A small rover runs on two tracks of identical links, 88,000 a year, and a worn one must be replaceable alone. Sizes are in mm; z is outward from the line of the hinge pins.

- Hinges: steel pins, 2 in diameter and 28 long under a round head, with a knurl 2.2 across on the first 3 under the head, 24 apart. Links fold 52 degrees round the wheels and 5 degrees the other way. A pin must not wander out.
- Wheels: pairs of discs, 11 across their outer faces, take the pins between the links' sides and reach up to z = 2.5 between two pins.
- A fixed rail 11 wide bears on the pins along the ground.
- When the rover turns, the floor drags the links sideways; they must be led back onto discs and rail.
- A soft tread, 36 wide and 23.2 long, is moulded onto the outside and must not peel off.
- Pull: 37 N when the drive stalls. Indoor floors.

The pin has to be bare in the middle, so the link is two side cheeks under a bridge. Each cheek is cranked: at one end the knuckles stand 12.2 mm apart, at the other 19.4, so one link's narrow end fits the next one's wide end with 0.3 mm a side. The pin is tight in the wide pair, in 1.95 mm holes, and free in the narrow pair, at 2.25 mm. Its knurl bites into the knuckle under the head, so it stays put when the nylon's grip relaxes, and it turns where it should.

At this volume one PA6 moulding is right, with side slides for the pin holes and half a degree of draft. The knuckles are 3.3 mm wide with 1.4 mm of wall, and 37 N stresses them to about 2 MPa.

The bridge starts at z = 4.5, 2 mm clear of the discs. On each cheek a horn reaches 5 mm inward, and its inner side falls away by 1.4 mm to catch a displaced disc. Two stepped holes through the bridge let the tread lock itself in.

CAD program (CadQuery, mm):

```python
"""Track link."""

import math
import cadquery as cq

SIDES = (-1, 1)  # toward either end of the link
ROOT_R = 0.5  # inside corners of mouldings
PITCH = 24
PAD_W = 36
PAD_L = 23.2
BRIDGE_Z, BRIDGE_T = 4.5, 1.5
KNUCKLE_R, KNUCKLE_W = 2.5, 3.3
INNER_X, OUTER_X = 6.1, 9.7  # inside faces of the two pairs of knuckles
CRANK, LINK_DRAFT = (-8, -2), 0.5  # where along the link a cheek steps from its outer knuckle to its inner one
HORN_H, HORN_FOOT, HORN_TOP = 5, (-1.5, 9.5), (2, 6)  # the guide horn on each cheek
HORN_LEAD, HORN_LEAD_FROM = 1.4, 1.3  # the inside of horn and cheek falls away so far, from this depth on
KEY_D, KEY_HEAD, KEY_HEAD_H, KEY_Y = 3, 5, 0.6, 5.5  # the pad's keys through the bridge
PIN_TIGHT, PIN_FREE = 1.95, 2.25
LINK_HALF = OUTER_X + KNUCKLE_W


def polar(centre, r, degrees):
    return (centre[0] + r * math.cos(math.radians(degrees)), centre[1] + r * math.sin(math.radians(degrees)))


def shifted(points, by):
    return [(x + by[0], y + by[1]) for x, y in points]


def mirrored(points):
    return [(-x, y) for x, y in points[::-1]]


def link_body():
    """A link without its holes: two cranked cheeks under a bridge, each with a guide horn that leads the discs and the rail in."""
    reach = PITCH / 2 + KNUCKLE_R + 1
    inside = [(INNER_X, reach), (INNER_X, CRANK[1]), (OUTER_X, CRANK[0]), (OUTER_X, -reach)]
    cheek = inside + shifted(inside[::-1], (KNUCKLE_W, 0))
    shoulder = [(PITCH / 2, 0), polar((PITCH / 2, 0), KNUCKLE_R, 45), (PAD_L / 2, BRIDGE_Z)]
    lead_in = [(INNER_X, -HORN_LEAD_FROM), (INNER_X + HORN_LEAD, -HORN_H)]
    horn = [(HORN_FOOT[0], -KNUCKLE_R), *[(y, -HORN_H) for y in HORN_TOP], (HORN_FOOT[1], -KNUCKLE_R)]

    depth = BRIDGE_Z + HORN_H + 1
    top = cq.Wire.makePolygon([cq.Vector(x, y, BRIDGE_Z) for x, y in cheek], close=True)
    foot = top.offset2D(-depth * math.tan(math.radians(LINK_DRAFT)), "intersection")[0]
    foot = foot.translate(cq.Vector(0, 0, -depth))
    cheeks = cq.Workplane(obj=cq.Solid.makeLoft([top, foot])).mirror("YZ", union=True)

    side_view = (
        cq.Workplane("YZ")
        .slot2D(PITCH + 2 * KNUCKLE_R, 2 * KNUCKLE_R)
        .extrude(PAD_W / 2, both=True)
        .polyline(shoulder + mirrored(shoulder))
        .close()
        .extrude(PAD_W / 2, both=True)
        .polyline(horn)
        .close()
        .extrude(PAD_W / 2, both=True)
    )
    between = cq.Workplane("XZ").polyline(lead_in + mirrored(lead_in)).close().extrude(reach, both=True)
    bridge = cq.Workplane("XY", origin=(0, 0, BRIDGE_Z)).box(
        2 * LINK_HALF, PAD_L, BRIDGE_T, centered=(True, True, False)
    )
    return (
        cheeks.intersect(side_view)
        .cut(between)
        .union(bridge)
        .faces(cq.selectors.NearestToPointSelector((0, 0, BRIDGE_Z - 1)))  # underside of the bridge
        .edges("not |X")
        .fillet(ROOT_R)
    )


def pad_keys():
    places = [(0, side * KEY_Y) for side in SIDES]
    return (
        cq.Workplane("XY", origin=(0, 0, BRIDGE_Z))
        .pushPoints(places)
        .circle(KEY_D / 2)
        .extrude(BRIDGE_T)
        .pushPoints(places)
        .circle(KEY_HEAD / 2)
        .extrude(KEY_HEAD_H)
    )


link = link_body().cut(pad_keys())
for y, d in ((-PITCH / 2, PIN_TIGHT), (PITCH / 2, PIN_FREE)):
    link = link.cut(cq.Workplane("YZ").center(y, 0).circle(d / 2).extrude(PAD_W / 2, both=True))

result = link
```
